A curtain opener's removable side cover holds a sliding arm and two latches. This piece shuts them in and hangs the cover on the body. In mm: x outward from the body's middle, y rearward from the rod's axis, z up from the underside.

- Body socket: y ±10.2, z 21.5 to 76.5, from x 21 in to x 16. Its ends bear only in the body's wall, x 19.6 to 21; further in they stand back 0.3. The arm's spring pushes the cover up in it with 41 N for years, a hand with 60 N. It must find the socket blind.
- Cover: boss faces at x 24.1, y ±15, z 43.5 and 68.5, for 2 mm screws; 2 mm pegs at y ±14.5, z 35, on posts ending at x 22.4.
- Arm: slides along z with its inner face at x 21.3, y −8.3 to 7; a bridge 10 wide reaches in to x 19.5 and sweeps z 27 to 67.
- Latches: 14.4 high at z 56, beyond y ±13.4. Their wings, 17.6 high and reaching y ±23, need backing at x 22.4.
- 200,000 a year.

The 41 N stands for years, so the plate is moulded in glass-filled nylon, which creeps less than ABS.

A box 4.8 mm deep enters the socket with 0.15 mm of play at each side and 0.25 mm at each end. Its ends bear the load and are 2 mm thick; the sides are 1.2 mm. Chamfers of 1.6 mm at the sides, and 2.7 mm deep at the ends, lead it in. That leaves about 2 × 20 mm of flat end, of which the body's wall meets 1.4 × 20 = 28 mm²: 60 / 28 = 2.1 MPa.

Inside the box stand two ribs, 10.8 mm apart. The arm runs on their edges with 0.25 mm of play, and its bridge passes between them.

The flange is 1.35 mm thick. It is slotted for the latches, and the strips above and below each slot back the wings. Screw heads sink into short cups that reach the cover's bosses.

CAD program (FreeCAD, mm):

```python
"""Cover plate."""

import math

import FreeCAD as App
import Part
from FreeCAD import Vector

FRONT, REAR = -1, 1
SIDES = (1, -1)
BODY_D = 61
SKIN_H = 111
SEAM = 21  # from the middle to each side cover
RIB = 1.2
PARTITION = 1
CLEAR_D = 2.3
WELL_D = 4.3
TUBE_D = WELL_D + 2 * PARTITION
SOCKET_Z0 = 21.5
SOCKET_Z1 = 76.5
SOCKET_Y = 10.2
PEG_HOLE_D = 2.1
RIM_X = SEAM + 0.05
PLATE_X, BOX_X = 22.4, 16.25  # the flange's face toward the cover, and the outside of the box's floor
BOX_WALL, BOX_END_WALL = 1.2, 2  # the ends bear the spring's load
BOX_LEAD, BOX_END_LEAD = 1.6, 2.7  # chamfers that find the socket
PLATE_SCREWS = [(s * 15, z) for z in (43.5, 68.5) for s in SIDES]
PLATE_PEGS = [(s * 14.5, 35) for s in SIDES]
PLATE_SEAT_X = 22.9
LATCH_Z = 56
LATCH_H = 14.4
LATCH_GAP = 0.25
LATCH_BACK = 15
LATCH_TRAVEL = 1.6
WING_Y = 23
WING_H = 17.6
LATCH_SEAT = LATCH_BACK - LATCH_TRAVEL
BRIDGE_Y = 5


def span(x, u0, u1, v0, v1, grow=0):
    """A rectangle between two pairs of limits in y and z, at x."""
    u0, u1 = min(u0, u1) - grow, max(u0, u1) + grow
    v0, v1 = min(v0, v1) - grow, max(v0, v1) + grow
    return Part.makePolygon([Vector(x, u, v) for u, v in ((u0, v0), (u1, v0), (u1, v1), (u0, v1), (u0, v0))])


def rounds(x, places, d, length, taper=0):
    """Bosses, pegs or holes that start at x; they narrow by taper."""
    axis = Vector(1, 0, 0)
    if taper:
        end = d / 2 - length * math.tan(math.radians(taper))
        return [Part.makeCone(d / 2, end, length, Vector(x, y, z), axis) for y, z in places]
    return [Part.makeCylinder(d / 2, length, Vector(x, y, z), axis) for y, z in places]


def ribs(x, limits, length, taper=0):
    """Ribs or pockets (u0, u1, v0, v1) that start at x; they narrow by taper."""
    if taper:
        grow = -abs(length) * math.tan(math.radians(taper))
        return [Part.makeLoft([span(x, *limit), span(x + length, *limit, grow)], True, True) for limit in limits]
    return [Part.Face(span(x, *limit)).extrude(Vector(length, 0, 0)) for limit in limits]


def prism(points, direction):
    """A closed outline, extruded."""
    return Part.Face(Part.makePolygon(points + points[:1])).extrude(direction)


def plate_box(inset=0):
    """The box that enters the body's socket, with its lead-in all round."""
    half, z0, z1, floor = SOCKET_Y - 0.15 - inset, SOCKET_Z0 + 0.25 + inset, SOCKET_Z1 - 0.25 - inset, BOX_X + inset
    lead, end_lead = BOX_LEAD - inset / 2, BOX_END_LEAD - inset
    box = ribs(RIM_X, [(-half, half, z0, z1)], floor - RIM_X, 1)[0]
    outline = [(floor, half - lead), (floor, lead - half), (floor + lead, -half), (RIM_X, -half), (RIM_X, half), (floor + lead, half)]
    box = box.common(prism([Vector(x, y, 0) for x, y in outline], Vector(0, 0, SKIN_H)))
    outline = [(floor, z1 - lead), (floor, z0 + lead), (floor + end_lead, z0), (RIM_X, z0), (RIM_X, z1), (floor + end_lead, z1)]
    box = box.common(prism([Vector(x, -BODY_D, z) for x, z in outline], Vector(0, 2 * BODY_D, 0)))
    return box.removeSplitter()


# Shuts slider and latches into the cover; its box carries the spring's load into the body's socket, and the slider runs on its two ribs
wing = WING_H / 2 + 2
room = plate_box(BOX_WALL)
room = room.common(ribs(RIM_X, [(-SOCKET_Y, SOCKET_Y, SOCKET_Z0 + 0.25 + BOX_END_WALL, SOCKET_Z1 - 0.25 - BOX_END_WALL)], BOX_X - RIM_X, 1)[0])
room = room.cut(ribs(RIM_X, [(s * (BRIDGE_Y + 0.4), s * (BRIDGE_Y + 0.4 + PARTITION), SOCKET_Z0, SOCKET_Z1) for s in SIDES], BOX_X - RIM_X, -1))

flange, wings = ribs(RIM_X, [
    (-19, 19, PLATE_PEGS[0][1] - 3, PLATE_SCREWS[-1][1] + 3.4),
    (-WING_Y - 1, WING_Y + 1, LATCH_Z - wing, LATCH_Z + wing),
], PLATE_X - RIM_X)
flange = flange.fuse(wings).removeSplitter()
flange = flange.makeFillet(1.2, [e for e in flange.Edges if e.BoundBox.XLength > 1])
openings = [(BOX_WALL + 0.15 - SOCKET_Y, SOCKET_Y - 0.15 - BOX_WALL, SOCKET_Z0, SOCKET_Z1)]
for way in (FRONT, REAR):
    openings.append((way * (LATCH_SEAT - 0.2), way * BODY_D / 2, LATCH_Z - LATCH_H / 2 - LATCH_GAP, LATCH_Z + LATCH_H / 2 + LATCH_GAP))
flange = flange.cut(ribs(RIM_X, openings, PLATE_X - RIM_X))

plate = flange.fuse(plate_box()).removeSplitter()
plate = plate.cut(room)
plate = plate.fuse(rounds(PLATE_X, PLATE_SCREWS, TUBE_D + 0.2, PLATE_SEAT_X + RIB - PLATE_X, 2)).removeSplitter()
plate = plate.cut(rounds(RIM_X, PLATE_SCREWS, WELL_D, PLATE_SEAT_X - RIM_X))
plate = plate.cut(rounds(RIM_X, PLATE_SCREWS, CLEAR_D, 4))
plate = plate.cut(rounds(RIM_X, PLATE_PEGS, PEG_HOLE_D, 2))

result = plate.removeSplitter()
Part.show(result)
```
